The cap is where a hydraulic ram lifts the frame of a pallet truck. Datum: the centre of the 18 mm ball on top of the ram.

The ram pushes up with at most 24 kN. Its head is 33 mm across, with a neck 26 mm in diameter and 10 mm high, centred 16 mm below the datum. When someone lifts the truck by its frame, the cap must hold the ram by this neck, with up to 500 N. The ram turns 90° each way under the cap and tilts slightly.

The frame's tower stands ahead of the ram, from 108 to 205 mm. Its two side walls lean in at 45°; their inner faces are 40.7 mm from the centreline at 17 mm above the datum. The front wall's rear face is at 205 mm. All are welded steel.

The truck's handle swings round the ram and comes within 38 mm of its axis. We build 1,000 trucks a year.

The cap is a short, thick bracket with a socket at one end and sloped flanks at the other. That is a lot of metal to cut from solid, so it is cast in weldable steel, then bored, preheated and welded to the tower.

The load hangs 106 mm behind the arm's root, which stands 2 mm out of the tower: 24 kN x 106 mm = 2.5 kN·m. The arm is about 103 mm wide there and 32 mm thick, which gives 145 MPa; common weldable cast grades yield at 240 MPa or more. Towards the ram it narrows to a 26 mm radius, 12 mm clear of the handle.

The ball sits in a 20 mm drilled cone, which centres it and lets it turn and tilt. Below that, a 39 mm socket leaves 3 mm round the ram's head. A boss reaches 8 mm below the arm, so that two M6 screws can enter from opposite sides at the neck. They retain the ram without touching it in normal work.

The part in FreeCAD (millimetres):

```python
"""Cap. The origin is on the centreline, level with the arm's underside: 208 mm ahead of the ball's centre and 15 mm below it. x points ahead, z up."""

from math import acos, atan2, cos, degrees, hypot, radians, sin, tan
import FreeCAD as App
import Part
from FreeCAD import Vector

fork_h = 160
overall_w = 550
front_t = 3
side_t = 8
tower_d, knee_z, tower_h, slope = 100, 120, 343, 45
cap_t, cap_r, cap_boss, cap_pad = 32, 26, 8, 25.5
top_y = overall_w / 2 - (tower_h - knee_z) * tan(radians(slope))
draft = 1.5
ram_x = -208
ball_z = 486
ball_d = 18
neck_z = -16
socket_bore = 39


def polar(r, angle, x=0, y=0):
    return x + r * cos(radians(angle)), y + r * sin(radians(angle))


def point_of(d):
    """Height of a twist drill's point."""
    return d / 2 / tan(radians(59))


ball_seat = ball_d / 2 / sin(radians(59))  # from the ball's centre to the tip of its drilled seat
cap_ball = ball_z - fork_h - tower_h + cap_t


def web_outline(z):
    """Outline of the web at height z, drawn in by the draft."""
    inset = z * tan(radians(draft))
    r = cap_r - inset
    run = -tower_d - ram_x
    tangent = degrees(atan2(top_y, run) + acos(cap_r / hypot(run, top_y)))
    back_x = -tower_d - inset
    back_y = (r - (back_x - ram_x) * cos(radians(tangent))) / sin(radians(tangent))
    a = Vector(*polar(r, tangent, ram_x), z)
    b = Vector(*polar(r, -tangent, ram_x), z)
    c = Vector(back_x, -back_y, z)
    d = Vector(back_x, back_y, z)
    return Part.Wire([
        Part.Arc(a, Vector(ram_x - r, 0, z), b).toShape(),
        Part.LineSegment(b, c).toShape(),
        Part.LineSegment(c, d).toShape(),
        Part.LineSegment(d, a).toShape(),
    ])


def rectangle(length, width, x, z):
    """Rectangle centred on (x, 0, z)."""
    corners = [(-1, -1), (1, -1), (1, 1), (-1, 1), (-1, -1)]
    return Part.makePolygon([Vector(x + i * length / 2, j * width / 2, z) for i, j in corners])


def cap_casting():
    seat_y, depth = top_y - side_t / cos(radians(slope)), tower_d - front_t + 2
    middle = -front_t - depth / 2
    web = Part.makeLoft([web_outline(0), web_outline(cap_t)], True, True)
    # the side plates lie on these slopes
    seat = Part.makeLoft(
        [
            rectangle(depth, 2 * (seat_y + cap_t), middle, 0),
            rectangle(depth - 1.5, 2 * seat_y, middle, cap_t),
        ],
        True,
        True,
    )
    boss = Part.makeCone(
        cap_r, cap_r - cap_boss * tan(radians(draft)), cap_boss, Vector(ram_x, 0, 0), Vector(0, 0, -1)
    )
    return web.fuse(seat).fuse(boss).removeSplitter()


# takes the ram's head
socket = Part.makeCylinder(socket_bore / 2, 40, Vector(ram_x, 0, cap_ball - 1), Vector(0, 0, -1))

seat_depth = 1 + ball_seat - point_of(20)
profile = [(0, -1), (10, -1), (10, seat_depth), (0, seat_depth + point_of(20)), (0, -1)]
ball_hole = Part.Face(
    Part.makePolygon([Vector(ram_x + x, 0, cap_ball - 1 + z) for x, z in profile])
).revolve(Vector(ram_x, 0, 0), Vector(0, 0, 1), 360)

part = cap_casting().cut(socket).cut(ball_hole)

# two screws keep the ram's neck between them
for s in (-1, 1):
    pad = Vector(ram_x, s * cap_pad, cap_ball + neck_z)
    part = part.cut(Part.makeCylinder(6, 10, pad, Vector(0, s, 0)))  # spot faces
    part = part.cut(Part.makeCylinder(6 / 2, 9, pad, Vector(0, -s, 0)))

result = part.removeSplitter()
Part.show(result)
```
